Under the deck of a titrator, one part must hold both the magnetic stirrer's motor and the foot of the rod that carries the cell, so that the cell stands over the stirrer. Taking the motor's shaft as datum, the motor has a 10 mm boss and two M2.5 threads 8 mm to either side; the rod screws into an M6 press-in nut with an 8.7 mm shank, 84 mm to the rear; and the housing offers four bosses for 3.5 mm screws, 21 mm to either side at 24 mm in front and 94 mm behind. The rod brings 0.75 kg at an arm of 84 mm, directed toward the motor, two strong magnets turn 12 mm above the part, and 2,000 are made a year.

All the interfaces lie in one plane, so a flat plate will do, and one laser program sets the 84 mm between motor and rod.

The rod's moment is 0.75 × 9.81 × 84 = 620 N·mm. Across the nut's hole a plate 54 mm wide and 2 mm thick has a section modulus of (54 - 8.75) × 2² / 6 = 30 mm³, so the nominal stress is 21 MPa. The material is stainless 304: it needs no coating, and it hardly draws the magnets that turn above it, as plain steel would. It is too hard for a common press-in nut, though, so the rod's nut must be the hardened type made for stainless sheet.

The plate is 130 mm long, which leaves 6 mm from the screw centres to its ends and 6 mm to its sides. A 10.2 mm hole centres the motor's boss. The motor's screws get 2.8 mm holes, the housing's 4 mm, which leaves some play for the moulded bosses. The nut's hole is 8.75 mm, with a tolerance of +0.08 and -0, since a hole of 8.7 mm would leave its shank no room to enter. Corners have a 4 mm radius, and tumbling takes off the burr.

The part in CadQuery (millimetres):

```python
"""Stirrer plate."""

import cadquery as cq

ARM = 84
PLATE_T = 2
PLATE_HOLES = [(s * 21, y) for s in (-1, 1) for y in (-24, ARM + 10)]  # from the motor's shaft
STIR_SCREW = 8

STIR_PLATE = (54, ARM + 46, (ARM - 14) / 2)  # width, length, middle
STIR_PLATE_HOLES = [*[(at, 4) for at in PLATE_HOLES], ((0, 0), 10.2), ((-STIR_SCREW, 0), 2.8), ((STIR_SCREW, 0), 2.8), ((0, ARM), 8.75)]  # the last is for the press-in nut, +0.08 -0

steel = (
    cq.Workplane("XY")
    .moveTo(0, STIR_PLATE[2])
    .rect(*STIR_PLATE[:2])
    .extrude(PLATE_T)
    .edges("|Z")
    .fillet(4)
)
for at, d in STIR_PLATE_HOLES:
    steel = steel.moveTo(*at).circle(d / 2).cutBlind(PLATE_T)

result = steel
```
